One skin closes the back and the left side of a kiosk's cabinet. The datum is the floor under the cabinet's middle, x right, y back, z up. Outer faces lie at y = 590 and x = -780, from z = 100 up to the countertop at 867. It is welded to the front skin at x = 700 and y = -440, and to a floor tray at z = 150.

Three doors, z = 145 to 735, lap it by 20 mm at the sides and 15 above and below: x = 85 to 605, x = -575 to 5, and on the left y = -260 to 320.

On the back, three boxes at (x, z) = (660, 710), (-680, 260) and (-680, 600) each need a 24 mm lead hole and two M4 screws 48 apart, level. A 16 mm button sits at (660, 630). Two 120 mm fans, screws 105 square, blow in at (y, z) = (-360, 680) and (440, 680) on the left. Hands reach through the doors. 100 a year.

At 100 a year this is laser work: every opening is cut in the flat, in 2 mm DC01, and then the one corner is bent on a press brake, with a radius punch, to 20 mm outside radius. Back and side in one piece leave no seam at that corner. The skin is coated after welding.

The door laps give openings of 480 x 560 and twice 540 x 560, with 10 mm corners.

Each fan gets thirteen slots, 4 mm wide and 90 long, at 7 mm pitch. The fans are screwed straight onto the skin, so its own 2 mm are all the distance to count on. That is enough for a 4 mm slot. A finger can reach through 7 mm: ISO 13857 asks for 20 mm between such a slot and the blades. The price is air: nine 7 mm slots would open about 5,600 mm2, roughly two thirds of a 120 mm fan's own passage, and the narrow ones open about 4,600 mm2, roughly half.

Cut edges are broken 0.3 mm on both sides, because people reach through the doors. The small round holes stay square, so that bushes and screws seat properly.

The part in CadQuery (millimetres):

```python
"""Rear wall."""

import cadquery as cq

TOP = 870  # counter above the floor, with the casters
TOP_T = 3
SKIN_T = 2
EDGE_BREAK = 0.3  # cut edges that a hand meets are broken, a sheet's on both sides; small round holes stay square for screws, bushes and the button
UNDER_TOP = TOP - TOP_T
SKIRT_Z = 100
WALL_X = 780
WALL_REAR = 590
WALL_REAR_R = 20
SEAM_LEFT = -440
SEAM_REAR = 700
FRAME_FRONT = -480
FRAME_REAR = 540
FRAME_MID = (FRAME_FRONT + FRAME_REAR) / 2
DOOR_LAP = 20
# width, sill, lintel
REAR_DOOR, SERVICE_DOOR = (520, 160, 720), (580, 160, 720)  # the right rear door; the left rear door and the one in the left wall
REAR_DOORS_X = (85, -575)
PANEL_DOOR_Y = FRAME_MID - SERVICE_DOOR[0] / 2
FANS = [(-360, 680), (440, 680)]
FAN_HOLES = 105
STOP_AT, RESET_AT, INLET_AT, SWITCH_AT = (660, 710), (660, 630), (-680, 260), (-680, 600)  # in the rear wall
WALL_BOXES = [STOP_AT, INLET_AT, SWITCH_AT]
WALL_WAY_D = 24
CLEAR = {2: 2.4, 2.5: 2.9, 3: 3.4, 4: 4.5, 5: 5.5, 6: 6.6, 8: 9}

CUT_DEPTH = 10  # of the cutters, centred on the outer skin

rear = cq.Workplane("XZ", origin=(0, WALL_REAR + CUT_DEPTH / 2, 0))
left = cq.Workplane("YZ", origin=(-WALL_X - CUT_DEPTH / 2, 0, 0))


def door_opening(plane, door, hinge):
    width, sill, lintel = door
    return (
        plane.pushPoints([(hinge + width / 2, (sill + lintel) / 2)])
        .rect(width - 2 * DOOR_LAP, lintel - sill)
        .extrude(CUT_DEPTH)
        .edges(cq.selectors.ParallelDirSelector(plane.plane.zDir))
        .fillet(10)
    )


# bent sheet
wall = (
    cq.Workplane("XY", origin=(0, 0, SKIRT_Z))
    .moveTo(SEAM_REAR, WALL_REAR)
    .lineTo(-WALL_X + WALL_REAR_R, WALL_REAR)
    .tangentArcPoint((-WALL_X, WALL_REAR - WALL_REAR_R), relative=False)
    .lineTo(-WALL_X, SEAM_LEFT)
    .lineTo(-WALL_X + SKIN_T, SEAM_LEFT)
    .lineTo(-WALL_X + SKIN_T, WALL_REAR - WALL_REAR_R)
    .tangentArcPoint((-WALL_X + WALL_REAR_R, WALL_REAR - SKIN_T), relative=False)
    .lineTo(SEAM_REAR, WALL_REAR - SKIN_T)
    .close()
    .extrude(UNDER_TOP - SKIRT_Z)
)

# door openings
for door, x in zip((REAR_DOOR, SERVICE_DOOR), REAR_DOORS_X):
    wall = wall.cut(door_opening(rear, door, x))
wall = wall.cut(door_opening(left, SERVICE_DOOR, PANEL_DOOR_Y))

# fan slots
slots = [(y, z + 7 * k) for y, z in FANS for k in range(-6, 7)]
wall = wall.cut(left.pushPoints(slots).slot2D(86 + 4, 4).extrude(CUT_DEPTH))  # no wider: the blades turn right behind them

# break the long edges of the narrow cut faces, not those across the sheet
wall = (
    wall.faces()
    .filter(lambda f: f.Area() < 10000)
    .edges()
    .filter(lambda e: e.Length() > SKIN_T + 0.1)
    .chamfer(EDGE_BREAK)
)

# round holes
box_screws = [(x + dx, z) for x, z in WALL_BOXES for dx in (-24, 24)]
fan_screws = [
    (y + u * FAN_HOLES / 2, z + v * FAN_HOLES / 2)
    for y, z in FANS
    for u in (-1, 1)
    for v in (-1, 1)
]
wall = (
    wall.cut(rear.pushPoints(WALL_BOXES).circle(WALL_WAY_D / 2).extrude(CUT_DEPTH))
    .cut(rear.pushPoints(box_screws).circle(CLEAR[4] / 2).extrude(CUT_DEPTH))
    .cut(rear.pushPoints([RESET_AT]).circle(16.2 / 2).extrude(CUT_DEPTH))
    .cut(left.pushPoints(fan_screws).circle(CLEAR[4] / 2).extrude(CUT_DEPTH))
)

result = wall
```
